A sliding post sets the height of a band saw's upper blade guides. Heights are from its foot.

- It slides upright through 320 mm in a bracket 132 mm high, whose way is 30.3 x 16.2 mm, the 16.2 mm running front to back. It must not drop out.
- The guide arm takes the foot on a ledge and has an M6 thread at 14 mm.
- The blade guard's spacer, in front, has M5 threads at 47 and 64 mm. Its top, at 73 mm, meets the bracket when the post is right up.
- A rack lies in front from 75 to 518 mm, 9 mm off centre, with holes for M4 screws at 91 and 503 mm.
- With the post right up, a wall stands 4.8 mm behind it from 60 mm upward.
- The blade pushes the guides back with 100 N, up to 376 mm below the bracket.
- 3,000 a year.

Bright flat bar of 30 x 16 mm fits the bracket's way as delivered, so the post is sawn from C45 and only drilled and tapped. Its length adds up from 73 mm below the bracket, 132 mm in it, 320 mm of travel and 10 mm above: 535 mm.

Right down, 100 N at the guides bends it by 100 x 376³ / (3 x 210,000 x 10,240) = 0.8 mm. A bar 10 mm thick would give (16 / 10)³ = 4 times as much.

The screws for arm and guard come from behind, with their heads sunk. At the top of the travel the upper guard screw passes in front of the wall, where a 5 mm head would strike across the 4.8 mm gap.

The square foot rests on the arm's ledge, so one screw holds the arm without letting it turn. An M5 thread in the side, near the top, takes a screw whose head stops the post on the bracket.

CAD program (build123d, mm):

```python
"""Guide post. Heights here are from the saw's floor, so the foot lies at z = 1282; the front is +y."""

from math import radians, tan
from build123d import *

UP = (0, 0, 1)
LEFT = (-1, 0, 0)
RIGHT = (1, 0, 0)
FRONT = (0, 1, 0)
ADD = Mode.ADD
CUT = Mode.SUBTRACT
PITCH = {3: 0.5, 4: 0.7, 5: 0.8, 6: 1, 8: 1.25, 10: 1.5, 12: 1.75, 16: 2}
POST_W = 30
POST_Y0 = 55.5
POST_Y1 = 71.5
POST_Z0 = 1282
POST_Z1 = 1817
POST_DOWN = 239
BRACKET_Z1 = 1568
RACK_U = -9
RACK_SCREW_ZS = (1373, 1785)
ARM_SCREW_Z = 1296
POST_STOP_Z, POST_STOP_THREAD, ARM_SCREW_SUNK = BRACKET_Z1 + POST_DOWN + 4.25, 12, 6.5
SPACER_SCREW_ZS = (1329, 1346)
SPACER_SCREW_SUNK = 5.5
POST_MID_Y = (POST_Y0 + POST_Y1) / 2


def at(point, way=UP, turn=0):
    """A place whose z points the given way; its y stays upright, unless it is turned."""
    across = Vector(UP).cross(Vector(way))
    return Location(Plane(point, across if across.length else RIGHT, way)) * Rot(0, 0, turn)


def block(x0, x1, y0, y1, z0, z1, mode=ADD):
    with Locations((x0, y0, z0)):
        Box(x1 - x0, y1 - y0, z1 - z0, align=Align.MIN, mode=mode)


def boss(d, length, places, way=UP, mode=ADD):
    with Locations(*[at(p, way) for p in places]):
        Cylinder(d / 2, length, align=(Align.CENTER, Align.CENTER, Align.MIN), mode=mode)


def drill(d, depth, places, way=UP):
    boss(d, depth, places, way, CUT)


def blind(d, depth, places, way=UP):
    """Holes that end in the drill's point."""
    drill(d, depth, places, way)
    with Locations(*[at(p, way) * Pos(0, 0, depth) for p in places]):
        Cone(d / 2, 0, d / 2 / tan(radians(70)), align=(Align.CENTER, Align.CENTER, Align.MIN), mode=CUT)


def core_hole(d, depth):
    """Drill and its depth under a blind thread."""
    return round(d - PITCH[d] + 0.01, 1), depth + 3 * PITCH[d]


def tap(d, depth, places, way=UP):
    """Blind threads."""
    drill(d, depth, places, way)
    blind(*core_hole(d, depth), places, way)


with BuildPart() as part:
    block(-POST_W / 2, POST_W / 2, POST_Y0, POST_Y1, POST_Z0, POST_Z1)
    drill(4, POST_Y1 - POST_Y0, [(RACK_U, POST_Y0, z) for z in RACK_SCREW_ZS], FRONT)
    drill(5.5, POST_Y1 - POST_Y0, [(0, POST_Y0, z) for z in SPACER_SCREW_ZS], FRONT)
    drill(9, SPACER_SCREW_SUNK, [(0, POST_Y0, z) for z in SPACER_SCREW_ZS], FRONT)
    tap(5, POST_STOP_THREAD, [(POST_W / 2, POST_MID_Y, POST_STOP_Z)], LEFT)
    drill(6.6, POST_Y1 - POST_Y0, [(0, POST_Y0, ARM_SCREW_Z)], FRONT)
    drill(11, ARM_SCREW_SUNK, [(0, POST_Y0, ARM_SCREW_Z)], FRONT)

result = part.part
```
